- Stiffens the free edge of a corner gusset where a crane's boom meets its mast, and passes corner load into both tubes.
- Datum: the inside corner, boom above, mast behind. The gusset is 8 mm thick, in the middle of the tubes, and reaches 165 along the boom and 134 down the mast. Its free edge slopes at 39 degrees to the boom and is 212 long.
- Both tubes are 120 wide with 5 mm walls, and their corners are rounded to 7.5 outside. The part is welded to both tubes and to the gusset.
- The corner carries about 4 kN m, which closes it.
- Room: the tip of a swinging arm passes below, its nearest corner 131 out from the mast and 49 under the boom. Keep at least 10 clear.
- 300 a year, painted, indoors.

If the gusset alone pressed on the tubes, it would push into the unsupported middle of a 5 mm wall. A strip as wide as the tubes, 120, reaches over their upright side walls, which take the load edge-on. The tubes' rounded corners fall away under the last 7.5 at each side of the strip, so flare-bevel welds must fill them at both ends: the load reaches the side walls through these. It also keeps the gusset's compressed edge from buckling sideways.

Flat bar, 120 × 6 in S355, needs only two saw cuts. The ends are mitred to lie flat against boom and mast, 51 and 39 degrees from square, so the outer face is longer than the 212 inner one, about 225.

Thickness counts against the arm's room. At the height of the arm's tip, the 6 mm strip reaches 114 from the mast. That leaves about 17 horizontally and 11 square to the slope.

The part in CadQuery (millimetres):

```python
"""Gusset flange.

The origin is at the boom end of the inner face, in the middle of its width.
x runs down the slope to the mast, and z points to the inside corner.
"""

from math import hypot, radians, tan
import cadquery as cq

BOOM_W = 120
GUSSET_L, GUSSET_ANGLE = 165, 39
GUSSET_FLANGE_W, GUSSET_FLANGE_T = BOOM_W, 6  # full width, so that its end welds reach the tubes' side walls
GUSSET_H = GUSSET_L * tan(radians(GUSSET_ANGLE))
GUSSET_EDGE = hypot(GUSSET_L, GUSSET_H)

t, slope = GUSSET_FLANGE_T, GUSSET_H / GUSSET_L
flange = (
    cq.Workplane("XZ")
    .polyline([(0, 0), (-t / slope, -t), (GUSSET_EDGE + t * slope, -t), (GUSSET_EDGE, 0)])
    .close()
    .extrude(GUSSET_FLANGE_W / 2, both=True)
)

result = flange
```
